A quadcopter's electronics need a removable cover against knocks and dust, with no load beyond handling. Heights count from its rim. It drops over an octagonal deck, 82.4 mm across flats, whose upper face is at 1.4 mm; two M3 screws come up through the deck at (±36, 0) and reach 3.6 mm above that face. The outside should be flush with a body 86 mm across flats, with corner faces 48.8 mm from the centre.

The wiring inside rises to 31.4 mm. At the rear a battery plug, 15.6 mm wide, passes through the wall between heights of 5 and 13.2 mm. A 5 mm antenna tube is glued into the roof at (-17.5, 34), leaning 30 degrees toward -x. Production is 50 a year; vans reach 60 °C.

With only handling loads, a 1.6 mm wall is enough, and it leaves 0.2 mm a side round the deck. The height of 38.4 mm puts the inside of the roof at 36.8 mm, about 5 mm above the wiring.

The material is PETG, since PLA begins to soften near 60 °C. The piece is printed roof down, and the edge between roof and walls is a rounded shoulder that leaves the bed at 45 degrees, so it needs no support.

Two 8 mm wide bosses merge with the side walls and end on the deck's upper face. They take threaded inserts, so the cover can come off repeatedly. The rear notch is open at the rim, 16.8 mm wide and 13.8 mm high, so the cover lifts off over the plug with 0.6 mm of play. A thickened ring under the roof gives the antenna tube a longer glued seat than the wall alone.

The part in FreeCAD (millimetres):

```python
"""Canopy. Origin in the middle of its rim."""

import math
import FreeCAD as App
import Part
from FreeCAD import Vector

ARM_Z = 122
GLUE_LINE = 0.2  # a printed bore comes out small, which leaves 0.1 to 0.15
FLATS, CORNER = 86, 17
CORNER_R = (FLATS - CORNER) / math.sqrt(2)  # centre to a corner face
EDGE_R = 2
INSERT_D = 4
INSERT_HOLE_L = 7
INSERT_BOSS_D = 8
HUB_H = 20
CANOPY_Z, CANOPY_H, CANOPY_WALL = 133, 38.4, 1.6
BEVEL, BEVEL_R = 3.5, 8
CANOPY_SCREW_X = 36
DECK_Z, DECK_T = ARM_Z + HUB_H / 2, 2.4
SPACER_H = 2
PLUG_PLAY = 0.6  # round a plug in its opening
ANTENNA_X, ANTENNA_Y, ANTENNA_LEAN = -17.5, 34, 30
ANTENNA_D = 5
ANTENNA_IN = 8
PCB_T = 1.6
PDB_Z = DECK_Z + DECK_T + SPACER_H
XT60_W = 15.6
XT60_H = 8.2


def outline(inset=0.0):
    """The body's octagon, drawn in by inset."""
    half, face = FLATS / 2 - inset, FLATS / 2 - CORNER - inset * math.tan(math.pi / 8)
    points = [(half, -face), (half, face), (face, half), (-face, half), (-half, face), (-half, -face), (-face, -half), (face, -half)]
    return Part.Face(Part.makePolygon([Vector(x, y, 0) for x, y in points + points[:1]]))


ANTENNA_PLACE = App.Placement(Vector(ANTENNA_X, ANTENNA_Y, CANOPY_H), App.Rotation(Vector(0, 1, 0), -ANTENNA_LEAN))  # in the canopy

boss_z = DECK_Z + DECK_T - CANOPY_Z


def dome(inset):
    top, half = CANOPY_H - inset, FLATS / 2 - inset
    solid = outline(inset).extrude(Vector(0, 0, top))
    uprights = [e for e in solid.Edges if abs(e.CenterOfMass.z - top / 2) < 1e-3]
    solid = solid.makeFillet(max(EDGE_R - inset, 1), uprights)
    bevel = BEVEL - inset * (1 - math.tan(math.pi / 8))
    for angle in range(0, 180, 45):  # the shoulder, run along each pair of sides
        reach = half if angle % 90 == 0 else CORNER_R - inset
        points = [(-reach, 0), (reach, 0), (reach, top - bevel), (reach - bevel, top), (bevel - reach, top), (-reach, top - bevel)]
        side = Part.Face(Part.makePolygon([Vector(-FLATS, y, z) for y, z in points + points[:1]]))
        side = side.extrude(Vector(2 * FLATS, 0, 0))
        shoulders = [e for e in side.Edges if abs(e.CenterOfMass.z - (top - bevel)) < 1e-3]
        side = side.makeFillet(BEVEL_R - inset, shoulders)
        solid = solid.common(side.rotated(Vector(0, 0, 0), Vector(0, 0, 1), angle)).removeSplitter()
    return solid


def antenna_cylinder(radius, length):
    """A cylinder along the antenna, centred on its place."""
    return Part.makeCylinder(radius, length, Vector(0, 0, -length / 2)).transformed(ANTENNA_PLACE.toMatrix())


canopy = dome(0).cut(dome(CANOPY_WALL))

# screw bosses, run out into the wall
r = INSERT_BOSS_D / 2
inner, outer = CANOPY_SCREW_X, CANOPY_SCREW_X + INSERT_BOSS_D
boss = Part.Face(Part.Wire([
    Part.Arc(Vector(inner, r, boss_z), Vector(inner - r, 0, boss_z), Vector(inner, -r, boss_z)).toShape(),
    Part.makeLine(Vector(inner, -r, boss_z), Vector(outer, -r, boss_z)),
    Part.makeLine(Vector(outer, -r, boss_z), Vector(outer, r, boss_z)),
    Part.makeLine(Vector(outer, r, boss_z), Vector(inner, r, boss_z)),
])).extrude(Vector(0, 0, CANOPY_H))
bosses = boss.multiFuse([
    boss.rotated(Vector(0, 0, 0), Vector(0, 0, 1), 180),
    antenna_cylinder(ANTENNA_D / 2 + 2, 2 * ANTENNA_IN),
])
bosses = bosses.common(dome(CANOPY_WALL / 2))
canopy = canopy.fuse(bosses).removeSplitter()

for x in (-CANOPY_SCREW_X, CANOPY_SCREW_X):
    canopy = canopy.cut(Part.makeCylinder(INSERT_D / 2, INSERT_HOLE_L, Vector(x, 0, boss_z)))
canopy = canopy.cut(antenna_cylinder(ANTENNA_D / 2 + GLUE_LINE, 2 * ANTENNA_IN + 2))

# notch at the rear for the battery's plug
notch_w = XT60_W + 2 * PLUG_PLAY
notch_h = PDB_Z + PCB_T + XT60_H + PLUG_PLAY - CANOPY_Z
notch = Part.makeBox(notch_w, 4 * CANOPY_WALL, 2 * notch_h, Vector(-notch_w / 2, FLATS / 2 - 2 * CANOPY_WALL, -notch_h))
corners = [e for e in notch.Edges if abs(e.CenterOfMass.y - FLATS / 2) < 1e-3]
canopy = canopy.cut(notch.makeFillet(PLUG_PLAY, corners))

result = canopy.removeSplitter()
Part.show(result)
```
